When a lift carriage reaches its lowest position, something on the back of its 40 mm steel front plate must land on the sill of an opening in the column and stop it. With x from the column's centreline and z from the plate's lower edge, the sill is then at z = 900 and the opening spans x = −198 to 77. The plate is free for it from x = −200 to 80 and from z = 850 to 1,015. The column's running face lies 10 mm behind the plate; the wall under it ends 44.5 mm behind that face, where a cross plate stands in the way higher up. Expect 25 kN, slowly applied, from weight and drive together. Three a year.

I use a solid block of C45, 80 wide, 100 high and 50 mm deep, milled from flat bar. It sits 5 mm deep in a pocket of the plate and reaches 35 mm past the running face. That is 9.5 mm short of the cross plate that it passes on the way up.

Its corners have a 10 mm radius to suit a milled pocket, so 60 mm of its lower edge bears. On 60 × 35 mm, 25 kN is 12 MPa on the sill.

The blow must not shear the screws. The block's upper edge pushes against the pocket instead: 25 kN on 60 × 5 mm is 83 MPa. Four M12 screws hold it in; the tilt of 25 kN × 30 mm puts about 4.6 kN on each lower one, 82 mm below the upper edge. Their heads are sunk 13 mm, so nothing stands out toward the column.

CAD program (build123d, mm):

```python
"""Stop lug. The origin is the middle of the face that lies in the pocket, at x = 20 and z = 950 of the brief; here x points to the brief's -x, y up and z toward the column."""

import math
from functools import cache
from typing import NamedTuple
from build123d import *

PITCH = {4: 0.7, 5: 0.8, 6: 1, 8: 1.25, 10: 1.5, 12: 1.75, 16: 2, 20: 2.5}
CLEAR = {4: 4.5, 5: 5.5, 6: 6.6, 8: 9, 10: 11, 12: 13.5, 16: 17.5, 20: 22}
HEAD = {4: 7, 5: 8.5, 6: 10, 8: 13, 10: 16, 12: 18, 16: 24, 20: 30}
SOCKET = {4: 3, 5: 4, 6: 5, 8: 6, 10: 8, 12: 10, 16: 14, 20: 17}
COUNTERBORE = {6: 11, 8: 15, 10: 18, 12: 20}
BED_H = 150
PAD_T = 10
PAD_R = 10
PAD_SEAT = 5
PAD_H = PAD_SEAT + PAD_T
COLUMN_X, COLUMN_Y, CARRIAGE_Z = 25, 15, 1690
LIFT = (-800, 1280)
SLIDE_T = 130
FOOT_T = 90
COLUMN_D = 560
WAY_T = 19.5
OPENING_Z = (1400, 3760)
STOP_LUG, STOP_LUG_X, STOP_LUG_SCREWS = (80, 100, 50), 20, (22, 32)  # on the front plate's back; it lands on the sill of the column's opening
UP = (0, 0, 1)
DOWN = (0, 0, -1)
LEFT = (-1, 0, 0)
RIGHT = (1, 0, 0)
AFT = (0, 1, 0)
HERE = Location()


def spot(at, up=UP, x=None):
    return Location(Plane(at, x_dir=x or (AFT if abs(up[0]) > 0.9 else RIGHT), z_dir=up))


def point(frame, *at):
    return tuple((frame * Pos(*at)).position)


def way(frame, along=UP):
    return tuple((frame * Pos(*along)).position - frame.position)


def both(size):
    return (-size, size)


def grid(xs, ys):
    return [(x, y) for x in xs for y in ys]


def polar(radius, angle):
    return (radius * math.cos(math.radians(angle)), radius * math.sin(math.radians(angle)))


def circle_of(count, pcd, start=0):
    return [polar(pcd / 2, start + 360 * k / count) for k in range(count)]


def outline(corners):
    """A face through corners (x, y), or (x, y, radius) where they are rounded."""
    face = Face(Wire.make_polygon([c[:2] for c in corners]))
    for x, y, radius in (c for c in corners if len(c) > 2):
        face = face.fillet_2d(radius, [face.vertices().sort_by_distance((x, y, 0))[0]])
    return face


def section(*corners):
    """Half the section of a round piece, from corners (diameter, z)."""
    return Face(Wire.make_polygon([(d / 2, 0, z) for d, z in corners]))


def hexagon(across, low, high, at=HERE, mode=Mode.ADD):
    face = outline(circle_of(6, across / math.cos(math.radians(30))))
    extrude(at * Pos(0, 0, low) * face, amount=high - low, dir=way(at), mode=mode)


class Drilled(NamedTuple):
    """A hole: drilled to depth, perhaps flat-bottomed or reamed, perhaps tapped for the length of thread."""
    at: tuple
    along: tuple
    d: float
    depth: float
    flat: bool = False
    ream: bool = False
    tap: float = 0
    thread: float = 0
    pitch: float = 0


def tapped(m, at, along, thread, through=False, pitch=None):
    pitch = pitch or PITCH[m]
    step = 0.05 if m - pitch < 13 else 0.25  # stock drills
    return Drilled(at, along, round(round((m - pitch) / step) * step, 2), thread if through else math.ceil(thread + 3 * pitch), tap=m, thread=thread, pitch=pitch)


def drill(holes):
    """Cuts the holes, their threads at the major diameter."""
    steps = [(hole, *step) for hole in holes for step in ((hole.tap, 0, hole.thread), (hole.d, hole.thread, hole.depth))]
    add([Solid.make_cylinder(d / 2, end - start, Plane(hole.at, z_dir=hole.along).offset(start)) for hole, d, start, end in steps if end > start], mode=Mode.SUBTRACT)


class Bolts(NamedTuple):
    """Cap screws that pass through grip and enter the piece behind their seats; z of a seat points to the head."""
    name: str
    m: int
    length: int
    grip: float
    seats: list
    sunk: float = 0

    def some(self, first, count):
        return self._replace(seats=self.seats[first : first + count])

    def threads(self, frame, through=0):
        reach = math.ceil(self.length - self.grip + self.sunk + 2 * PITCH[self.m])
        seats = [frame.inverse() * seat for seat in self.seats]
        return [tapped(self.m, point(s, 0, 0, 0), way(s, DOWN), through or reach, bool(through)) for s in seats]

    def passages(self, frame, low=0, high=None):
        high = high or self.grip
        sunk = self.sunk if high == self.grip else 0
        holes = []
        for s in (frame.inverse() * seat for seat in self.seats):
            holes += [Drilled(point(s, 0, 0, high), way(s, DOWN), COUNTERBORE[self.m], sunk, flat=True)] if sunk else []
            holes += [Drilled(point(s, 0, 0, high - sunk), way(s, DOWN), CLEAR[self.m], high - sunk - low)]
        return holes

    def fitted(self):
        return [seat * Pos(0, 0, self.grip - self.sunk) * make_cap_screw(self.m, self.length) for seat in self.seats]


ALL_BOLTS = []


def bolts(name, m, length, grip, faces, points, sunk=0):
    faces = faces if isinstance(faces, list) else [faces]
    ALL_BOLTS.append(Bolts(name, m, length, grip, [face * Pos(*p) for face in faces for p in points], sunk))
    return ALL_BOLTS[-1]


SLIDE = Pos(COLUMN_X, 0, BED_H + PAD_T)
SLIDE_TOP = SLIDE * Pos(0, 0, SLIDE_T)
FOOT = SLIDE_TOP * Pos(0, COLUMN_Y, PAD_T)
COLUMN = FOOT * Pos(0, 0, FOOT_T)
WAY_Y = COLUMN_D / 2 + WAY_T
CARRIAGE = Pos(COLUMN_X, COLUMN_Y - WAY_Y, CARRIAGE_Z)
STOP_LUG_AT = CARRIAGE * spot((STOP_LUG_X, -PAD_H, COLUMN.position.Z + OPENING_Z[0] - CARRIAGE_Z - LIFT[0] + STOP_LUG[1] / 2), AFT, LEFT)
STOP_LUG_BOLTS = bolts("Stop lug screw", 12, 55, STOP_LUG[2], STOP_LUG_AT, grid(*map(both, STOP_LUG_SCREWS)), 13)


def stop_lug_holes():
    return STOP_LUG_BOLTS.passages(STOP_LUG_AT)


@cache
def make_cap_screw(m, length):
    with BuildPart() as screw:
        revolve(section((0, -length), (m - 1.2, -length), (m, 0.6 - length), (m, 0), (HEAD[m], 0), (HEAD[m], 0.9 * m), (HEAD[m] - 0.2 * m, m), (0, m)))
        hexagon(SOCKET[m], 0.45 * m, m, mode=Mode.SUBTRACT)
    return screw.part


with BuildPart() as lug:
    with BuildSketch():
        RectangleRounded(*STOP_LUG[:2], PAD_R)
    extrude(amount=STOP_LUG[2])
    drill(stop_lug_holes())

result = lug.part
```
